Inside a scanner's turning neck, the shaft's rear bearing has no seat yet. The housing is a plain 36.00 mm bore, open to the rear, with the motor's stator already in it. Make the part that carries the bearing behind that stator.

Distances count rearward from the stator's back face. The bearing is 26 mm outside, 17 mm inside and 5 mm wide, and lies from 1.5 to 6.5 mm. A wave spring, 22 x 25.8 mm and 1 mm high when fitted, must push its outer ring toward the stator with 50 N; the ring is then bonded in that position. The shaft behind the bearing is 17 mm. An encoder ring of 23 mm turns from 11 mm on.

The motor's leads leave the stator in a 2.9 mm boot, 15.5 mm from the axis, and must get past. A hard landing puts about 83 N sideways on the bearing. It is dry in there. 200 a year.

This is a cup: it stands on the stator, and its floor backs up the spring. I turn it from 6061, the outside and the bearing seat in one chucking, since any error between them would tilt the shaft.

It measures 35.97 mm outside and 26.03 mm in the seat. Both fits have 0.03 mm for adhesive, and the bearing can still slide under the spring before it is bonded. The spring also pushes the cup rearward, off the stator, and only the adhesive in the housing holds it there. Press the cup onto the stator with about 80 N until both bonds have set, or it slides back and the preload is lost. Once set, some 1000 mm² of adhesive carries the 50 N at 0.05 N/mm².

The seat is 7.5 mm deep, which places the floor 1 mm behind the bearing, just the spring's fitted height. The floor is 1.5 mm thick and has a 21 mm bore. That leaves a ledge under the whole spring and clears the shaft and the bearing's inner ring. The part ends at 9 mm, 2 mm short of the encoder ring.

A 3.2 mm hole along the wall lets the leads through. The wall is 5 mm thick there and leaves 0.9 mm on either side of the hole. The load is only the spring's 50 N and, in a hard landing, 83 N sideways.

The part in OpenSCAD (millimetres):

```openscad
// Neck spacer. Stands behind the stator and carries the tail bearing with its spring.
//
// z points forward along the shaft's axis. The stator's back face is at z = -29, and the part runs rearward from it to z = -38.

$fn = 96;
eps = 0.01;

tail_bearing_z = -35.5;
neck_spring_h = 1;
neck_motor_z = [-29, -9];
neck_spacer_z = [tail_bearing_z - neck_spring_h - 1.5, neck_motor_z[0]];

// [radius, z] points, outside from front to rear and inside from rear to front
neck_spacer_outside = [
    [17.69, neck_spacer_z[1]],
    [17.985, neck_spacer_z[1] - 0.3],
    [17.985, neck_spacer_z[0]]
];
neck_spacer_inside = [
    [10.5, neck_spacer_z[0]],
    [10.5, tail_bearing_z - neck_spring_h],
    [13.015, tail_bearing_z - neck_spring_h],
    [13.015, neck_spacer_z[1] - 0.3],
    [13.3, neck_spacer_z[1]]
];

// for the motor's leads
neck_spacer_hole_at = [0, 15.5, neck_spacer_z[0]];
neck_spacer_hole_d = 3.2;
neck_spacer_hole_depth = 11;

module spacer() {
    difference() {
        rotate_extrude()
            polygon(concat(neck_spacer_outside, neck_spacer_inside));

        translate(neck_spacer_hole_at - [0, 0, eps])
            cylinder(h = neck_spacer_hole_depth + eps, d = neck_spacer_hole_d);
    }
}

spacer();
```
